A 1,130 kg tracked machine is strapped down on a trailer by its hull, two points at each end. Design that point.

- It sits on the outside of a vertical 6 mm steel hull wall, 150 mm from the machine's middle. Behind the wall a horizontal 8 mm rib runs across at the same height.
- A strap hook or shackle up to 25 mm thick must go in.
- Hard braking at 0.8 g puts 8.9 kN on two points. With slanting straps, allow 10 kN on each, up to 45 degrees up or down.
- A folding leg swings past 59 mm from the wall; nothing may reach it.
- Outdoors, muddy, handled with bare hands.
- 600 a year.

A flat plate welded on edge-first, level with the rib, is the simplest eye that brings the pull straight into something stiff. It is cut by laser from 12 mm S355 and tumbled, because people put their fingers in it.

The hole is 30 mm, for a 25 mm hook with some room. It lies 27 mm out in a round end of the same radius, which leaves 12 mm of steel all round and a reach of 54 mm, 5 mm short of the leg.

The slanting pull decides the thickness. At 45 degrees, 7.1 kN bends the plate from the hole's outer edge, 15 mm beyond the section through its centre. There, the sloping sides leave 31.2 x 12 mm, which sees 106 N m / 749 mm3 = 142 MPa, and 19 MPa of tension on top. S355 carries that. The foot widens to 90 mm, which gives the weld length and keeps the stress at the wall lower than at the hole.

CAD program (FreeCAD, mm):

```python
"""Lashing eye."""

import math
import FreeCAD as App
import Part
from FreeCAD import Vector

LASH_T = 12
LASH_R = 27
LASH_HOLE = 30


def make_lashing_eye():
    """It stands out toward -y."""
    half = 45
    # The sides run from the ends of the base, tangent to the eye
    lean = 2 * math.atan2(LASH_R, half)
    x = LASH_R * math.sin(lean)
    y = -LASH_R - LASH_R * math.cos(lean)
    right, left = Vector(half, 0, 0), Vector(-half, 0, 0)
    start, end = Vector(-x, y, 0), Vector(x, y, 0)
    outline = Part.Wire([
        Part.LineSegment(right, left).toShape(),
        Part.LineSegment(left, start).toShape(),
        Part.Arc(start, Vector(0, -2 * LASH_R, 0), end).toShape(),
        Part.LineSegment(end, right).toShape(),
    ])
    plate = Part.Face(outline).extrude(Vector(0, 0, LASH_T))
    hole = Part.makeCylinder(LASH_HOLE / 2, LASH_T + 2, Vector(0, -LASH_R, -1))
    return plate.cut(hole)


result = make_lashing_eye()
Part.show(result)
```
